- Carries the motor of a small pusher aircraft on a 4 mm plywood plate in the tail.
- Datum: motor axis.
- Motor face: four M2 threads, 2.5 mm deep, at (±6, 0) and (0, ±8) mm. Their screws can only be reached from the plate's side, before the motor goes on. The bell is 23 mm across. The spinning shaft ends 0.2 mm inside the face.
- Plate: a 16.6 mm centre opening, widened at (0, ±8) for screw heads, and four 1.6 mm pilots, 14 mm from the axis on the same two lines. The screws are 2.2 mm with 4.2 mm heads, driven from behind past the motor.
- Room: a 27.6 mm square opening with 4.5 mm corner radii; the hole lines run along its diagonals.
- Thrust 4.5 N towards the plate, torque 0.047 N m, and blade strikes on landing.
- 10,000 a year.

Two screw directions settle the form: the motor is fixed from one face first, then the whole is fixed from the other. A flat cross does both, with a motor hole and a plate hole on each arm.

The arms are 7 mm wide and 35 mm from end to end, so they use the diagonals of the square opening. The outer screw heads then clear the bell by 0.4 mm. Each hole keeps at least 2.3 mm of metal beside it.

Sheet of 1.5 mm leaves an M2 × 4 screw 2.5 mm in the motor, all of its thread. Thrust presses the cross onto the plate, and torque puts only 0.047/(4 × 0.014) = 0.8 N on each outer screw. The rest is reserve for blade strikes, helped by 4 mm radii between the arms.

A 5 mm centre hole keeps metal away from the turning shaft end. One stroke of a compound die pierces and blanks the part, so holes and outline stay in register. It is then tumbled and anodised.

The part in build123d (millimetres):

```python
"""Cross mount."""

import math
from build123d import *

MOTOR_HOLES = [(6, 0), (-6, 0), (0, 8), (0, -8)]
CROSS_T, CROSS_REACH, CROSS_ARM, CROSS_FILLET = 1.5, 14, 7, 4
CROSS_HOLES = [(0, 0, 5), *[(x, y, 2.2) for x, y in MOTOR_HOLES], *[(x * CROSS_REACH, y * CROSS_REACH, 2.4) for x, y in ((1, 0), (0, 1), (-1, 0), (0, -1))]]

with BuildPart() as cross:
    with BuildSketch() as outline:
        for turn in (0, 90):
            SlotCenterToCenter(2 * CROSS_REACH, CROSS_ARM, rotation=turn)
        fillet(outline.vertices().filter_by(lambda v: math.hypot(v.X, v.Y) < CROSS_ARM), CROSS_FILLET)
        for x, y, d in CROSS_HOLES:
            with Locations((x, y)):
                Circle(d / 2, mode=Mode.SUBTRACT)
    extrude(amount=CROSS_T)

result = cross.part
```
